This is the right-hand end frame, seen from the front, of a two-station mug heat press. It ties the fixed jaw to the clamps and lets the mug in from the side. Positions are in mm back from the machine's front edge and up from the bench.

- Front beam, M6 screws: (143, 175) and (164, 175). Rear beam, M6: (343, 128) and (384, 128). Both beams butt against the inner face.
- Control console, M6: (27, 54) and (83, 171).
- Two feet with tops 17 up, M5 screws at 22 and 386 back, 12 inboard of the inner face.
- Mug axis at (191, 113). The heated wrap round it is 101 across and opens rearward. The mug slides out through this part, handle up.
- Connectors on the console's end at (78, 107) and (72.5, 66), the lower one 50 × 38, must stay reachable.
- The beams are forced apart with 400 N, 178 up.
- 3,000 a year.

The beams and the console bolt to one flat face, so this is a single laser-cut plate of 3 mm S235, folded once and powder-coated. The fold makes a 30 mm flange along the whole bottom edge. It takes the foot screws and stiffens the plate where the clamps bend it most.

That place is under the mug opening. Three arcs clear the wrap by the most behind it, where it opens, and the opening runs out at the top so that the handle can pass. It leaves 27 mm of plate. The moment there is 400 N × 153 mm = 61 N m, which with the flange gives about 110 MPa in plain bending and up to 145 MPa if the angle section bends sideways too. S235 yields at 235.

A notch from 43 to 129 mm up, open to the front, frees both connectors. The six M6 holes are 6.6 mm, and the inner corners are rounded.

The part in CadQuery (millimetres):

```python
"""Side plate."""

from math import radians, tan
import cadquery as cq

PLATE_T, PLATE_R = 3, 3  # side plates and beams: thickness, inside bend radius
HALF = 142  # centre to a side plate's inner face
DEPTH, TOP = 422, 188
FOOT_H = 17
FOOT_X, FOOT_Y = (22, 386), 130
FLANGE_W = 30
BEAM_H, BEAM_SCREW_DOWN = 20, 11
FRONT_X, FRONT_W, FRONT_TOP, FRONT_PITCH = 153.5, 43, 186, 21
REAR_X, REAR_W, REAR_TOP, REAR_PITCH = 363.5, 65, 139, 41
CONSOLE_SCREWS = [(27, 54), (83, 171)]
BEAM_SCREWS = [(x + s * pitch / 2, top - BEAM_SCREW_DOWN) for x, top, pitch in ((FRONT_X, FRONT_TOP, FRONT_PITCH), (REAR_X, REAR_TOP, REAR_PITCH)) for s in (-1, 1)]
NOSE_R, NOSE_Z = 22.5, 60  # the side plate's front lobe
PORT_X, PORT_LOW, PORT_HIGH = 99, 43, 129  # its window for the connectors
TOE, WAIST, SHOULDER = (DEPTH, 31), (375, 55), (399, 103)  # its rear edge
CUT_OUT = [(REAR_X - REAR_W / 2 - 1, 124), (283, 69), (205, 45), (152, 60), (132, 111), (141, 144), (166, FRONT_TOP - BEAM_H)]  # three arcs round the mug
SLOPE = 61
KNEE = 64
BROW = (TOP - KNEE) / tan(radians(SLOPE))
END = cq.Workplane("XZ", origin=(0, -HALF, 0))


def corner(x, y, z):
    """The selector of the edge whose middle is at a point."""
    return cq.selectors.NearestToPointSelector((x, y, z))


bend_top = FOOT_H + PLATE_T + PLATE_R
post = [(SHOULDER[0], REAR_TOP + 1), (CUT_OUT[0][0], REAR_TOP + 1)]
jaw = [(FRONT_X + FRONT_W / 2, z) for z in (FRONT_TOP - BEAM_H, TOP)] + [(BROW, TOP)]
port = [((PORT_HIGH - KNEE) / tan(radians(SLOPE)), PORT_HIGH), (PORT_X, PORT_HIGH), (PORT_X, PORT_LOW), (2 * NOSE_R, PORT_LOW)]

outline = END.moveTo(0, NOSE_Z)
for point in [(0, bend_top), (DEPTH, bend_top), TOE, WAIST, SHOULDER, *post, CUT_OUT[0]]:
    outline = outline.lineTo(*point)
for i in (0, 2, 4):
    outline = outline.threePointArc(CUT_OUT[i + 1], CUT_OUT[i + 2])
for point in [*jaw, *port, (2 * NOSE_R, NOSE_Z)]:
    outline = outline.lineTo(*point)
outline = outline.threePointArc((NOSE_R, NOSE_Z + NOSE_R), (0, NOSE_Z)).close()

wall = outline.extrude(PLATE_T)
for (x, z), r in zip([TOE, WAIST, SHOULDER, *post, *jaw, *port], (4, 14, 40, 3, 3, 6, 2, 3, 5, 14, 8, 3)):
    wall = wall.edges("|Y").edges(corner(x, -HALF - PLATE_T / 2, z)).fillet(r)
wall = wall.cut(END.pushPoints(CONSOLE_SCREWS + BEAM_SCREWS).circle(6.6 / 2).extrude(PLATE_T))

outer, inner, lip = -HALF - PLATE_T, -HALF, FLANGE_W - HALF - PLATE_T
flange = (
    cq.Workplane("YZ")
    .moveTo(outer, bend_top + 1)
    .lineTo(outer, FOOT_H)
    .lineTo(lip, FOOT_H)
    .lineTo(lip, FOOT_H + PLATE_T)
    .lineTo(inner, FOOT_H + PLATE_T)
    .lineTo(inner, bend_top + 1)
    .close()
    .extrude(DEPTH)
)
flange = flange.edges("|X").edges(corner(DEPTH / 2, inner, FOOT_H + PLATE_T)).fillet(PLATE_R)
flange = flange.edges("|X").edges(corner(DEPTH / 2, outer, FOOT_H)).fillet(PLATE_R + PLATE_T)
flange = flange.edges("|Z and >Y").fillet(6)
flange = flange.cut(
    cq.Workplane("XY", origin=(0, 0, FOOT_H))
    .pushPoints([(x, -FOOT_Y) for x in FOOT_X])
    .circle(5.5 / 2)
    .extrude(PLATE_T)
)

result = flange.union(wall)
```
